A spin coater's quartz lid carries a ring magnet that tells a switch in the bowl's wall whether the lid is shut. The magnet sits under the lid, where solvent and resist splash, and its nickel plating must not lie open to them. We need the piece that encloses it and holds it against the lid, 200 a year.

Datum: the lid's underside, on the axis of its 6 mm hole. The magnet is 20 mm outside, 6 mm inside and 5 mm thick, and is centred by a sleeve through the hole that ends 5.2 mm below the lid. An M4 button-head screw, head 7.6 mm, comes up from below through everything into the lid's knob and pulls it tight. The bowl's wall stands 16 mm from the axis. Bare quartz chips under hard or pointed contact.

The screw's pull has to reach the quartz through something soft, and that same piece meets acetone and resist. PTFE does both. It is turned from rod, the magnet's seat first.

The cap is a cup, 25 mm across and 8 mm high, so it clears the bowl's wall by 3.5 mm. The seat is 20.4 mm wide and 5.2 mm deep, 0.2 mm more than the magnet all round and in depth. The rim therefore meets the lid before the magnet does, and a lightly tightened screw clamps through a PTFE ring of about 160 mm². Pulled harder, the floor bends those 0.2 mm and the magnet takes a share. That needs only some 50 to 100 N, or 0.04 to 0.08 N m on the M4 screw, and even a screw that is only nipped up pulls harder. With nothing between them, the hard magnet would then bear on bare quartz. A ring of 0.1 mm PTFE film, 20 mm outside and 6 mm inside, is therefore laid on the magnet before the cap goes up, one with each cap. It takes half of the 0.2 mm of play, so the rim still meets the lid first. Once the floor has bent the other 0.1 mm, at some 25 to 50 N, the magnet presses on the quartz through the film. The screw is still only nipped up.

The floor is 2.8 mm thick under the screw's head, with a 4.5 mm hole. The lower outer edge is rounded to 2 mm, which leaves no sharp corner for resist to build up on.

CAD program (CadQuery, mm):

```python
"""Magnet cap."""

import cadquery as cq

CLEAR = {3: 3.4, 4: 4.5, 5: 5.5, 6: 6.6, 8: 9}
MAGNET_CAP_D = 25
MAGNET_CAP_H = 8
MAGNET, MAGNET_PLAY = (6, 20, 5), 0.2  # gives the reeds 7 mT with the lid shut, and under 2 from a lift of 12 on
MAGNET_SEAT = MAGNET[2] + MAGNET_PLAY  # the play also takes 0.1 of PTFE film, which keeps the magnet off the quartz

seat, rim = MAGNET[1] / 2 + MAGNET_PLAY, MAGNET_CAP_D / 2
cap = (
    cq.Workplane("XY")
    .circle(rim)
    .extrude(-MAGNET_CAP_H)
    .faces("<Z")
    .edges()
    .fillet(2)
    .faces(">Z")
    .workplane()
    .cboreHole(CLEAR[4], 2 * seat, MAGNET_SEAT)
)

result = cap
```
